Two of these, facing each other, connect a toy's pair of LR44 cells; that makes 400,000 a year. Running current is 89 mA, 370 when stalled.

Measure x from the contact's back towards the cells, and z up from the case parting. The contact pushes up into a moulded slot, open at z = 0 and 7.6 deep, and must hold there unaided. The slot is 6.2 wide and 0.22 thick at its top, and its draft opens it to 6.36 and 0.38 at the mouth. In front, between two pillars, a space 4.6 wide is free down to z = −2.8. The pillars stop the cells at x = 1.85.

The cells, 11.6 across, centre on z = 1.8 and are pushed in from below, so nothing may catch them. Their end face comes to rest at x = 2.1 for the tallest stack and 2.5 for the lowest. Keep at least 1 N on both. A 0.6 mm lead is soldered on near the top, from behind.

The contact has to be plate, spring and terminal in one, so it is stamped and folded from 0.15 mm spring steel and nickel plated for a clean touch and easy soldering.

The plate is 6.1 wide, with a barb on each edge. At the barbs' height, z = 1.2, the slot is 6.33 wide. Barbs of 0.14 would make 6.38 across and bite only 0.02 a side, which the scatter of the moulding can use up, so the plate might work loose. Barbs of 0.2 make 6.5 across and bite 0.08 a side. A 1.0 mm hole at z = 6.5 takes the lead.

From the plate's foot a leaf, 4.2 wide, folds forward and up again. With the fold at the bottom, a cell coming from below rides over a round edge and up the slope; a leaf that hung down would catch it. The last 1.3 mm bends back by 35°, so no edge scratches the cell.

The straight leaf is 5.2 long. Stamped to lean only 5°, with its crest at x = 2.1, it would not press on the tallest cells at all, and would miss the lowest by 0.4. So it is formed to lean 18.5°: its crest stands free at x = 3.3 and gives way by 1.2 on the tallest cells and 0.8 on the lowest.

At about 1.5 N/mm I estimate 1.2 N on the lowest cells and 1.8 N on the tallest, to be tested; 1.8 N × 5.8 mm gives about 660 MPa at the bottom of the fold, which spring steel carries.

The part in build123d (millimetres):

```python
"""Cell contact. A barbed plate with its back at X = 0, and a leaf folded up from its foot. A cell comes in over the fold and rides up the leaf.
The leaf is drawn free, as it is stamped."""

from math import radians, sin
from build123d import *

LEAD_IN = 0.3
LEAF_CREST = 3.3  # free; the cells press it back to 2.1 to 2.5
STRIP_T, STRIP_R, LEAF_W, LEAF_FOOT, LEAF_SPAN, LEAF_ANGLE, LEAF_TIP_L, LEAF_TIP_ANGLE = 0.15, 0.6, 4.2, -2.4, 0.15, 18.5, 1.3, 35
PLATE_W, PLATE_Z, PLATE_BARB, PLATE_BARB_Z, LUG_HOLE, LUG_Z = 6.1, (0.1, 7.6), 0.2, (1.2, 2.4), 1.0, 6.5


def polygon(points, plane=Plane.XY):
    with BuildSketch(plane) as sketch:
        with BuildLine():
            Polyline(points, close=True)
        make_face()
    return sketch.sketch


LEAF_ARC = STRIP_R + STRIP_T / 2
LEAF_L = (LEAF_CREST - STRIP_T - LEAF_SPAN - 2 * LEAF_ARC) / sin(radians(LEAF_ANGLE))
CONTACT_PATH = [(PLATE_Z[1] - LEAF_FOOT - STRIP_R - STRIP_T, 90), (LEAF_SPAN, 90 - LEAF_ANGLE), (LEAF_L, LEAF_TIP_ANGLE), (LEAF_TIP_L, 0)]
PLATE_EDGE = [(LEAF_W / 2, PLATE_Z[0]), (PLATE_W / 2, PLATE_Z[0]), (PLATE_W / 2, PLATE_BARB_Z[0]), (PLATE_W / 2 + PLATE_BARB, PLATE_BARB_Z[0]),
              (PLATE_W / 2, PLATE_BARB_Z[1]), (PLATE_W / 2, PLATE_Z[1] - LEAD_IN), (PLATE_W / 2 - LEAD_IN, PLATE_Z[1])]

with BuildPart() as contact:
    with BuildSketch(Plane.XZ):
        with BuildLine() as middle:
            point, heading = Vector(STRIP_T / 2, PLATE_Z[1]), -90
            for length, angle in CONTACT_PATH:
                straight = PolarLine(point, length, heading)
                point = straight @ 1
                if angle:
                    point = JernArc(point, straight % 1, LEAF_ARC, angle) @ 1
                    heading += angle
        trace(middle.wire(), STRIP_T)
    extrude(amount=LEAF_W / 2, both=True)
    extrude(polygon(PLATE_EDGE + [(-y, z) for y, z in PLATE_EDGE[::-1]], Plane.YZ), amount=STRIP_T, dir=(1, 0, 0))
    with BuildSketch(Plane.YZ):
        with Locations((0, LUG_Z)):
            Circle(LUG_HOLE / 2)
    extrude(amount=STRIP_T, mode=Mode.SUBTRACT)

result = contact.part
```
